Robot vacuum cleaners sweep dirt inward with side brushes, which owners pull off to clear hair. This part holds the bristles of one brush. Datum: floor and spindle axis, mm.

- Spindle: round down to a shoulder 4.8 across at z 15.1, which stops the hub; below it 3.3 square, tapering to 3.2 at its end, z 7.5. Two opposite barbs, 1.6 wide, reach 2.0 from the axis between z 12.4 and 13.8.
- Recess in the robot's underside: 40 across at z 9, 29 across above z 12, roof at z 16.5.
- Bristles: bought nylon tufts, 2.2 across, each with an anchor for a hole 5 deep; 35 stays free. Tips must press on the floor at least 40 from the axis.
- Turns at about 185 rpm; the drive slips at 5 mN m.
- Pushed on and pulled off by hand, without tools.
- 400,000 a year.

Bristles that stick out level would miss the floor, so their four holes slope down by 17°. From z 7, a free length of 35 mm drops 35 x sin 17° = 10 mm, which would end 3 mm under the floor. The floor bends the tufts up and they press on it, reaching about 45 mm.

The hub is a cup 23 mm across with walls of 1.4 mm. A solid block behind each hole gives the anchor something to bite. Moulding four sloping holes would need four more slides, so they are drilled on the tufting machine.

A square socket in the middle takes the spindle. A slit divides it into two springs, which open about 0.3 mm each until the barbs click into two windows. I estimate 10 N to push on and 15 N to pull off; both need testing.

Polypropylene suits springs that flex often, and it drills cleanly enough for tufting.

The part in CadQuery (millimetres):

```python
"""Brush hub."""

import math
import cadquery as cq

DRAFT = 1.0
FINE_DRAFT = 0.5  # posts, ribs and bores
BRUSH_HUB_D = 23
BRUSH_Z = 4.5
BRUSH_H = 7.5
BRUSH_TAPER = 8
TUFTS = 4
TUFT_D = 2.2
TUFT_ROOT = 5
TUFT_Z = 7
TUFT_SLOPE = 17
SQUARE = 3.3
SOCKET_Z = 15
SOCKET_W = 5.5
SOCKET_SLIT = 1
BARB_W = 1.6
BARB_Z = 12.4
BARB_TOP_Z = 13.8


def lean(height, draft=DRAFT):
    return height * math.tan(math.radians(draft))


def socket_cut(length, width, depth, draft):
    """A rectangular cutter from the top of the socket downward; it narrows toward the bottom by the draft."""
    top = cq.Workplane(cq.Plane((0, 0, SOCKET_Z), (1, 0, 0), (0, 0, -1)))
    return top.rect(length, width).extrude(depth, taper=draft)


def tuft_drills():
    """One for each tuft's hole, which slopes; the drill's own +z points outward from the mouth."""
    mouth = BRUSH_HUB_D / 2 - lean(BRUSH_Z + BRUSH_H - TUFT_Z, BRUSH_TAPER)
    drill = (
        cq.Workplane("XZ")
        .polyline([
            (0, -TUFT_ROOT - lean(TUFT_D / 2, 31)),
            (TUFT_D / 2, -TUFT_ROOT),
            (TUFT_D / 2, 2),
            (0, 2),
        ])
        .close()
        .revolve(360, (0, 0, 0), (0, 1, 0))
        .rotate((0, 0, 0), (0, 1, 0), 90 + TUFT_SLOPE)
        .translate((mouth, 0, TUFT_Z))
    )
    return [drill.rotate((0, 0, 0), (0, 0, 1), 360 * k / TUFTS) for k in range(TUFTS)]


def socket_windows():
    return (
        cq.Workplane("XY", origin=(0, 0, BARB_Z))
        .rect(2 * SOCKET_W, BARB_W + 0.4)
        .extrude(BARB_TOP_Z - BARB_Z)
    )


def brush_hub_blank():
    """The hub as moulded: a cup with a block for each tuft, and a square socket that is slit into two springs."""
    top, floor, r = BRUSH_Z + BRUSH_H, BRUSH_Z + 1.5, BRUSH_HUB_D / 2
    cup = (
        cq.Workplane("XZ")
        .polyline([
            (0, BRUSH_Z),
            (r - lean(BRUSH_H, BRUSH_TAPER), BRUSH_Z),
            (r, top),
            (r - 1.4, top),
            (r - 1.4 - lean(top - floor, BRUSH_TAPER), floor),
            (0, floor),
        ])
        .close()
        .revolve(360, (0, 0, 0), (0, 1, 0))
        .faces("<Z")
        .edges()
        .fillet(0.8)
    )
    base = cq.Workplane("XY", origin=(0, 0, floor - 0.2))
    blocks = (
        base.polarArray(r - 4.2, 0, 360, TUFTS)
        .rect(5.9, TUFT_D + 1.9)
        .extrude(TUFT_Z + 3.6 - (floor - 0.2), taper=DRAFT)
    )
    outline = cq.Sketch().rect(SOCKET_W + 0.16, SOCKET_W + 0.16).vertices().fillet(1).reset()
    socket = base.placeSketch(outline).extrude(SOCKET_Z - (floor - 0.2), taper=FINE_DRAFT)
    return (
        cup.union(blocks)
        .union(socket)
        .cut(socket_cut(SQUARE + 0.1, SQUARE + 0.1, SOCKET_Z - floor, FINE_DRAFT))
        .cut(socket_cut(SQUARE + 0.7, SQUARE + 0.7, 0.6, 30))
        .cut(socket_cut(SOCKET_SLIT + 0.16, SOCKET_W + 1, SOCKET_Z - floor, FINE_DRAFT))
        .cut(socket_windows())
    )


hub = brush_hub_blank()
for drill in tuft_drills():  # drilled on the tufting machine
    hub = hub.cut(drill)

result = hub
```
